- Keeps the top of a small circuit board from tipping off the front of a round can. The bottom is screwed.
- Datum: the can's axis, at the height of the two holes. Angles are from the front, x to the right.
- Can: 73 mm outside, 0.18 mm wall, with beads pressed 0.6 mm inward. Holes at 5° left (1.3 mm) and 23° right (2.5 mm).
- Board: front face 39.6 mm ahead of the axis, left edge at x = −2 on its upper tab. From 1 mm below the datum downward the board is wider, out to x = −13.
- Socket on the board: a 3 mm eye running along x, from x = 8.8 to 13.6, its centre 43.9 mm ahead of the axis.
- Load: board and sockets, about 11 g, plus light handling.
- Fitted by hand from outside, with the can's top open. Dry indoor air.
- Fifty a year.

A second screw would need another block inside the can. A wire can use the eye that the socket already has, so the tie is soft steel wire, bent by hand and zinc-plated against rust.

At 0.8 mm it passes the 1.3 mm hole with room to thread, and fingers and pliers can fold it. It comes out at 5° left and crosses in front of the board with about half a millimetre to spare. It then runs through the eye against the side nearest the board, and goes back into the can at 23° right. It doesn't clamp the board; it stops the socket from moving outward.

Each tail is folded down 3.5 mm inside the can. The tails lie behind the crests of the beads, within 0.2 mm of them, so they can't pull back through the holes. All bends have a centreline radius of one wire diameter.

CAD program (build123d, mm):

```python
"""Board tie. The can's axis is x = y = 0 and its front faces -y; the height of the two holes is z = 120.5."""

from math import cos, radians, sin, tan
from build123d import *

tin = 0.18  # gauge
torso_d = 73
bead_depth = 0.7
tie_d = 0.8
tie_tail = 3.5
board_w = 26
board_t = 1.6
board_z = 64.5
board_stand_off = 1.5
vga_v = 43.5
vga_w = 8.6
vga_depth = 4.2
vga_hole_pitch = 25
vga_hole_d = 3
board_tie_angles = (-5, 23)


def rounded(corners):
    """Lines and arcs through corners, each a point and the radius there."""
    points = [Vector(point) for point, _ in corners]
    edges, at = [], points[0]
    for before, here, after, (_, radius) in zip(points, points[1:], points[2:], corners[1:]):
        way_in, way_out = (here - before).normalized(), (after - here).normalized()
        back = radius * tan(radians(way_in.get_angle(way_out)) / 2)
        start, end = here - way_in * back, here + way_out * back
        if (start - at).length > 1e-5:
            edges.append(Edge.make_line(at, start))
        edges.append(Edge.make_tangent_arc(start, way_in, end))
        at = end
    return edges + [Edge.make_line(at, points[-1])]


def facing(angle, z, r=0):
    """A plane at radius r whose normal points outward, angle degrees from the front toward +x; its y is up."""
    out = Vector(sin(radians(angle)), -cos(radians(angle)), 0)
    return Plane(out * r + Vector(0, 0, z), x_dir=(-out.Y, out.X, 0), z_dir=out)


board_r = torso_d / 2 + board_stand_off


def board_tie_corners():
    """Out of the can, over the board's upper tab, through the VGA socket's upper eye, and back into the can."""
    z, inner = board_z + vga_v + vga_hole_pitch / 2, torso_d / 2 - tin - bead_depth - tie_d / 2
    face = board_r + board_t
    eye = face + (vga_w - vga_hole_d + tie_d) / 2
    first, last = board_tie_angles
    points = [facing(first, z - tie_tail, inner).origin, facing(first, z, inner).origin, facing(first, z, face + tie_d).origin,
              Vector(board_w / 2 - vga_depth - tie_d / 2, -eye, z), facing(last, z, eye / cos(radians(last))).origin,
              facing(last, z, inner).origin, facing(last, z - tie_tail, inner).origin]
    return [(point, tie_d) for point in points]


board_tie_path = board_tie_corners()
corners = board_tie_path
diameter = tie_d

path = Wire(rounded(corners))
with BuildPart() as wire:
    with BuildSketch(Plane(path @ 0, z_dir=path % 0)):
        Circle(diameter / 2)
    sweep(path=path)

result = wire.part
```
